- Job: take the downward load at a screw in the upper plate of a drone's hub to a firm point on the lower plate, so that the thin upper plate doesn't bend.
- The plates' inner faces are 38.5 mm apart.
- Datum: the upper screw's axis. An M3 screw enters from above there; another enters from below, 53 mm further along.
- Load: 80 N down at the upper screw, in a hard landing or when the battery plug is pushed in.
- Room along its length: a socket's body 5.5 mm behind the datum, and a rib's face 58.6 mm ahead of it.
- Dry bay, with vibration from the rotors.
- 720 a year.

A straight strut between the two screws turns the load into a push along its length, and 110 N of push or pull in the plane of each plate. It rises 38.5 mm over 53 mm, at 36 degrees, so 80 N becomes 136 N along it.

I cut it by laser from 5 mm 6061, standing on edge. The bar is 3.5 mm wide: 17.5 mm² gives 8 MPa, and with pinned ends it would buckle only near 2.8 kN.

The threads decide the thickness, not the load. An M3 thread in the edge of a 5 mm sheet leaves 1 mm on either side. Each end has a 7 mm square boss for it, flush with the plate, and the squares stay clear of the socket and the rib.

The model, in build123d:

```python
"""Hub brace. Lies flat: its x runs from head to foot, its y up from the lower plate."""

from build123d import *

UP = (0, 0, 1)
ON_BASE = (Align.CENTER, Align.CENTER, Align.MIN)
HUB_GAP = 38.5
PITCH = {2: 0.4, 2.5: 0.45, 3: 0.5, 4: 0.7, 5: 0.8}  # ISO 261 coarse threads


def facing(at, way):
    """The place whose z axis points along way."""
    return Plane(at, z_dir=way).location


def rod(at, way, d, length, mode=Mode.ADD):
    with Locations(facing(at, way)):
        Cylinder(d / 2, length, align=ON_BASE, mode=mode)


def hole(at, way, d, depth):
    rod(at, way, d, depth, Mode.SUBTRACT)


def tap_drill_depth(d, depth):
    return depth + 3 * PITCH[d]


def tapped(at, way, d, depth):
    """A thread to this depth, and the tap drill's hole a little deeper. Here both run right through the boss."""
    hole(at, way, d, depth)
    hole(at, way, d - PITCH[d], tap_drill_depth(d, depth))


RIB_T = 5
RIB_BOSS = 7
RIB_BAR = 3.5
BRACE_RUN = 53


def bar(a, b, mode=Mode.ADD):
    SlotCenterPoint((Vector(a) + Vector(b)) / 2, b, RIB_BAR, mode=mode)


def bosses(heads, feet, mode=Mode.ADD):
    """Squares for the screws at the brace's upper and lower edge."""
    with Locations(*[(x, HUB_GAP - RIB_BOSS / 2) for x in heads], *[(x, RIB_BOSS / 2) for x in feet]):
        Rectangle(RIB_BOSS, RIB_BOSS, mode=mode)


def edge_threads(heads, feet):
    for places, level, way in ((heads, HUB_GAP, -1), (feet, 0, 1)):
        for x in places:
            tapped((x, level, RIB_T / 2), (0, way, 0), 3, RIB_BOSS + 1.2)


def brace_outline():
    with BuildSketch() as side:
        bar((0, HUB_GAP), (BRACE_RUN, 0))
        Rectangle(3 * BRACE_RUN, HUB_GAP, align=(Align.CENTER, Align.MIN), mode=Mode.INTERSECT)
        bosses([0], [BRACE_RUN])
    return side.sketch


with BuildPart() as brace:
    extrude(brace_outline(), RIB_T, dir=UP)
    edge_threads([0], [BRACE_RUN])

result = brace.part
```
